- Drives the hollow input shaft of the gear in a robot's base, at the same speed as the motor: up to 5,550 rev/min, 2.1 N m peak, reversing constantly.
- Datum: the shaft's lower end; the axis is upright. The shaft is 38 mm outside and 29 mm inside, with six M3 threads 6 mm deep in its end on a 33.5 mm circle. It has no keyway.
- A cable tube 27 mm across hangs through the shaft and past its end. It turns separately and must not be touched.
- Belt: HTD 5M, 68 teeth, 9 mm wide. The motor's pulley is 80 mm away and has 36 teeth, which run from 3.5 mm below the datum to 7 mm above it. A flange guides the belt's lower edge there.
- The belt must go on from below without stretching.
- The gear's housing begins 18 mm above the datum.
- 200 needed yearly.

Equal speed means 36 teeth, 56.16 mm over the tips. I turn the blank from 6061, mill the teeth and anodise it against belt wear.

With no keyway, the end screws must carry the torque. The pulley slips 8.5 mm over the 38 mm shaft and stops against a 3.5 mm web under the shaft's end. Six M3 screws pass through the web; at 2.1 N m each carries 2.1 / (6 x 0.01675) = 21 N. The web's bore is 28 mm, which leaves 0.5 mm round the cable tube.

The toothed width is 10.5 mm, so the 9 mm belt has 1.5 mm of side play. The motor's pulley guides the lower edge, so I put a single flange on top, 60 mm across and 1.5 mm thick. The lower side stays open, and the belt slides on from there. Between tooth roots and bore, 6.9 mm of metal remains.

The model, in CadQuery:

```python
"""J1 pulley, drawn upside down: z runs downward from the flange, and the shaft's lower end lies at z = 7."""

import math
import cadquery as cq

CLEAR = 3.4  # for M3
SCREW_CIRCLE, SCREW_COUNT = 33.5, 6  # in the end of the hollow shaft

# HTD teeth from z = 0 to the width, with one flared flange under them
PITCH, TEETH, BORE, WIDTH, FLANGE = 5, 36, 38, 10.5, 1.5
D = round(TEETH * PITCH / math.pi - 1.14, 2)
WIDE, DEEP, TIP = 3.2, 2.2, 0.45  # the groove: wide, deep, the radius of the tips
RIM = round(D + 4)
J1_WEB, FLARE = 3.5, 0.3  # the J1 pulley is screwed to its shaft through a web; a flange falls away so far at its rim
TUBE_J1 = 27  # outside


def tooth_gap():
    """Half of a groove that is open toward +x: where its rounded tip leaves the rim, that tip's centre, where it meets the round bottom."""
    r = D / 2
    bottom = cq.Vector(r - DEEP + WIDE / 2, 0)
    x = ((r - TIP) ** 2 - (WIDE / 2 + TIP) ** 2 + bottom.x**2) / (2 * bottom.x)
    centre = cq.Vector(x, math.sqrt((r - TIP) ** 2 - x * x))
    return centre.normalized() * r, centre, bottom + (centre - bottom).normalized() * (WIDE / 2)


def turn(v, angle):
    """The point v, turned about z."""
    a = math.radians(angle)
    return v.x * math.cos(a) - v.y * math.sin(a), v.x * math.sin(a) + v.y * math.cos(a)


def other(v):
    return cq.Vector(v.x, -v.y)


def toothed():
    """The outline of all teeth."""
    rim, centre, flank = tooth_gap()
    tip = centre + (rim + flank - centre * 2).normalized() * TIP
    root, land = cq.Vector(D / 2 - DEEP, 0), cq.Vector(D / 2, 0)
    step = 360 / TEETH
    outline = cq.Workplane("XY").moveTo(*turn(other(rim), 0))
    for k in range(TEETH):
        angle = step * k
        outline = (
            outline.threePointArc(turn(other(tip), angle), turn(other(flank), angle))
            .threePointArc(turn(root, angle), turn(flank, angle))
            .threePointArc(turn(tip, angle), turn(rim, angle))
            .threePointArc(turn(land, angle + step / 2), turn(other(rim), angle + step))
        )
    return outline.close()


flange = (
    cq.Workplane("XZ")
    .polyline([(0, -FLANGE), (RIM / 2, -FLANGE), (RIM / 2, -FLARE), (D / 2, 0), (0, 0)])
    .close()
    .revolve()
)

pulley = flange.union(toothed().extrude(WIDTH))

# the bore ends at the web
pulley = pulley.faces("<Z").workplane().hole(BORE, FLANGE + WIDTH - J1_WEB)
pulley = pulley.faces("<Z").edges(cq.selectors.RadiusNthSelector(0)).chamfer(0.3)

# the way through the web, and the holes for the shaft's screws
pulley = pulley.cut(cq.Workplane("XY").circle((TUBE_J1 + 1) / 2).extrude(WIDTH + 1))
result = pulley.cut(
    cq.Workplane("XY", origin=(0, 0, WIDTH - J1_WEB - 0.5))
    .polarArray(SCREW_CIRCLE / 2, 180 / SCREW_COUNT, 360, SCREW_COUNT)
    .circle(CLEAR / 2)
    .extrude(J1_WEB + 1)
)
```
